- Seals boost air from the spring side of a wastegate actuator while the piston moves 12 mm.
- Datum: the piston's crown at rest, on the axis.
- Piston: 42.6 mm, edge radius 3 mm. Its central dish is 13.4 mm wide where a rivet head fills it, 1.5 mm down. From 2 to 10 mm of stroke its rod also rocks, up to 3 degrees each way, about a point on the axis 44.5 mm below the datum.
- Bore: 50.6 mm. At its top is a rounded crest, highest at 53.6 mm diameter and 0.8 mm below the datum. It falls outward at 45 degrees to a groove 1.5 mm below the datum.
- Cap: its flat flange closes to 0.6 mm above the datum. Its skirt, 56.5 mm inside, stands in the groove. Further in, its face lies 3.9 mm above the datum; the piston must return against it softly, with 189 N. Air enters on the axis, where a socket 8.5 mm wide hangs to 2.4 mm above the datum; three channels, 0.7 mm deep, lead it outward across the face.
- A formed aramid ply, 0.25 mm thick, covers the whole spring side and carries the pull.
- 3 bar, 160 °C, oil mist.
- 50,000 a year.

Oil mist at 160 °C leads me to silicone in a fluorosilicone compound, compression moulded onto the ply. The ply carries the pull, so the rubber only seals. It is 0.6 mm thick on the rolling wall, the least that our moulder fills. Two complete walls take 1.7 mm of the 4 mm gap, which leaves the fold open. Rocking costs most of the rest: 2 mm into the stroke the piston's straight side reaches 39.5 mm above the pivot, and 3 degrees bring it 2 mm nearer the bore. The walls then still have 0.3 mm between them.

The fold moves half as far as the piston, 6 mm. I make the wall 11 mm deep before the fold, so at full stroke 5 mm still lie below the crown, 2 mm more than its edge radius.

The bead is 1.9 mm wide and stands 0.4 mm too high for its seat. It is squeezed by 22% over the crest and hooks behind it. Outside, 0.35 mm to the skirt lets it swell.

A button fills the piston's dish and centres the crown. A ring pad, 3.9 mm high and 27 mm in mean diameter, meets the cap and cushions the return. The cap's channels lead the air past it.

The model, in OpenSCAD:

```openscad
// Diaphragm.

$fn = 96;

SHEET = 1;  // lower shell and piston
CRISP = SHEET / 2;  // small corner radii
TIGHT = SHEET;
ROUND = 2 * SHEET;
DOME_H = 3.3;
SPRING_FITTED = 44;
PISTON_D = 42.6;
PISTON_H = 16;
CROWN_R = 3;
DIMPLE_D = 10;  // sinks the rivet head, and centres the diaphragm by its button
DIMPLE_MOUTH = 16;
DIMPLE_H = 3.5;
SEAT_T = 1.5;
PLY = 0.25;  // the fabric faces the spring and carries the pressure
FOLD_DEPTH = 11;
SKIN = PLY + 0.6;
PAD = 3.9;  // a ring on its crown cushions the return
PAD_D = 27;
PAD_W = 7;
PAD_SLOPE = 75;
BORE = 50.6;
SKIRT_H = 2.1;  // both are coined; the bead, 2.3 high at its edge, hooks behind the throat of 1.4 over the crest
CREST_W = 2.8;
BEAD_D = 55.8;  // squeezed by 22% in the throat, the bead swells out toward the skirt
BEAD_BORE = 52;
SQUEEZE = 0.4;
PLATE_T = 1;
RIVET_H = 2;
SPRING_Z = SHEET + PLATE_T;
SEAT_Z = SPRING_Z + SPRING_FITTED;
GRIP = SEAT_T + SHEET;  // seat and piston, riveted together
PISTON_Z = SEAT_Z + GRIP;
CAP_Z = PISTON_Z + PAD - DOME_H;
GROOVE_Z = CAP_Z - SKIRT_H;

// paths are lists of [r, z, corner radius]
LEDGE_PATH = [[BORE / 2, GROOVE_Z + CREST_W, SHEET + CRISP], [BORE / 2 + CREST_W, GROOVE_Z, CRISP]];
CROWN = [[DIMPLE_MOUTH / 2, 0, ROUND], [PISTON_D / 2, 0, CROWN_R]];
FOLD = (BORE - PISTON_D) / 4 - 0.05;
BUTTON_H = DIMPLE_H - RIVET_H;
BUTTON_D = DIMPLE_D + (DIMPLE_MOUTH - DIMPLE_D) * RIVET_H / DIMPLE_H;
DIAPHRAGM_PATH = concat(
    [[0, -BUTTON_H, 0], [BUTTON_D / 2, -BUTTON_H, TIGHT]],
    CROWN,
    [[PISTON_D / 2, -FOLD_DEPTH - FOLD, FOLD], [BORE / 2, -FOLD_DEPTH - FOLD, FOLD]],
    [for (p = LEDGE_PATH) [p[0], p[1] - PISTON_Z, p[2]]]
);

// The direction from one point of a path to another.
function way(a, b) = atan2(b[1] - a[1], b[0] - a[0]);

// The path that runs at this distance on the left of another.
function beside(path, distance) =
    let (last = len(path) - 1)
    [for (i = [0 : last])
        let (
            p = path[i],
            before = i == 0 ? way(path[0], path[1]) : way(path[i - 1], p),
            after = i == last ? before : way(p, path[i + 1]),
            half = (after - before) / 2,
            mitre = distance / cos(half)
        )
        [p[0] - mitre * sin(before + half), p[1] + mitre * cos(before + half), p[2] - distance * sign(half)]];

// The points of the arc that rounds the corner p between a and b.
function corner_arc(a, p, b) =
    let (
        before = way(a, p),
        turn = way(p, b) - before,
        side = sign(turn) * p[2],
        run = p[2] * tan(abs(turn) / 2),
        x = p[0] - run * cos(before) - side * sin(before),
        y = p[1] - run * sin(before) + side * cos(before),
        steps = ceil(abs(turn) / 360 * $fn)
    )
    [for (i = [0 : steps])
        let (angle = before + turn * i / steps)
        [x + side * sin(angle), y - side * cos(angle)]];

// The points of a path from its start to its end, with round corners.
function follow(path) =
    let (last = len(path) - 1)
    concat(
        [[path[0][0], path[0][1]]],
        [for (i = [1 : last - 1]) each corner_arc(path[i - 1], path[i], path[i + 1])],
        [[path[last][0], path[last][1]]]
    );

function reversed(points) = [for (i = [len(points) - 1 : -1 : 0]) points[i]];

// The section of an even wall between two distances on the left of a path.
module wall(path, near, far) {
    polygon(concat(follow(beside(path, near)), reversed(follow(beside(path, far)))));
}

module button() {
    polygon([
        [0, -BUTTON_H], [BUTTON_D / 2, -BUTTON_H],
        [DIMPLE_MOUTH / 2 + ROUND, SKIN], [0, SKIN]
    ]);
}

PAD_TOP_W = PAD_W - 2 * PAD / tan(PAD_SLOPE);

module pad() {
    polygon([
        [(PAD_D - PAD_W) / 2, 0], [(PAD_D + PAD_W) / 2, 0],
        [(PAD_D + PAD_TOP_W) / 2, PAD], [(PAD_D - PAD_TOP_W) / 2, PAD]
    ]);
}

// the bead, before the crimp squeezes it
module bead() {
    translate([BEAD_BORE / 2, GROOVE_Z - PISTON_Z])
        square([(BEAD_D - BEAD_BORE) / 2, SKIRT_H + SQUEEZE]);
}

module diaphragm() {
    rotate_extrude($fn = 192)
        intersection() {
            difference() {
                union() {
                    button();
                    pad();
                    bead();
                    wall(DIAPHRAGM_PATH, 0, SKIN);
                }
                wall(DIAPHRAGM_PATH, -SHEET, PLY);  // the fabric ply and the sheet under it
            }
            translate([0, -PISTON_H])
                square([BEAD_D / 2, 2 * PISTON_H]);
        }
}

diaphragm();
```
